A knee exerciser holds the patient's boot on this plate. One M6 bolt with a 6.3 mm square neck passes through it, and the plate must turn with that bolt; behind it lies a friction washer of 64 mm diameter on a metal bracket. Take the bolt as datum, with y toward the toes. The boot's sole reaches from y = -107 to 122 and is 96 mm wide at the toes. It is held by two M4 screws at y = 50 and 95, and must be able to slide at least 45 mm toward the toes. With the boot at its lowest, the ball of the foot presses with 300 N at y = 74. The plate gets knocked, and wiped with disinfectant. 1,500 a year.

Past the edge of the washer the plate is a cantilever: 300 N × (74 - 32) mm = 12.6 N m. In 6 mm polycarbonate, about 92 mm wide there, that gives 23 MPa, well under its strength of about 60, and roughly 2 mm of bend. With the boot slid right up it bends nearly 20 mm at 50 MPa, its weak spot. Polycarbonate takes knocks; its resistance to the disinfectant has to be tested.

The outline is 100 mm wide at the toes and 84 at the heel. It reaches 186 mm above the bolt, so the boot is still backed when it has slid all the way up.

One slot of 4.5 mm takes both boot screws. Its end centres lie at y = 50 and 144, which gives 49 mm of travel. A square hole of 6.6 mm makes the bolt turn with the plate. The flat contour is routed from clear sheet.

The part in OpenSCAD (millimetres):

```openscad
// Foot plate.

$fn = 192;

CLEAR = 4.5;  // M4
NECK = 6.3;
FOOT_PLATE_THICK = 6;
FOOT_PLATE_CIRCLES = [[0, 136, 50], [0, -61, 42]];
FOOT_SLOT = [50, 144];

eps = 0.01;


// The outline drawn taut round circles [x, y, r].
module belt(circles) {
    hull()
        for (c = circles)
            translate([c[0], c[1]])
                circle(r = c[2]);
}


module neck_hole() {
    half = NECK / 2 + 0.15;
    radius = 1.6;
    offset(r = radius)
        square(2 * (half - radius), center = true);
}


difference() {
    linear_extrude(FOOT_PLATE_THICK)
        belt(FOOT_PLATE_CIRCLES);

    translate([0, 0, -eps])
        linear_extrude(FOOT_PLATE_THICK + 2 * eps) {
            neck_hole();
            belt([for (y = FOOT_SLOT) [0, y, CLEAR / 2]]);
        }
}
```
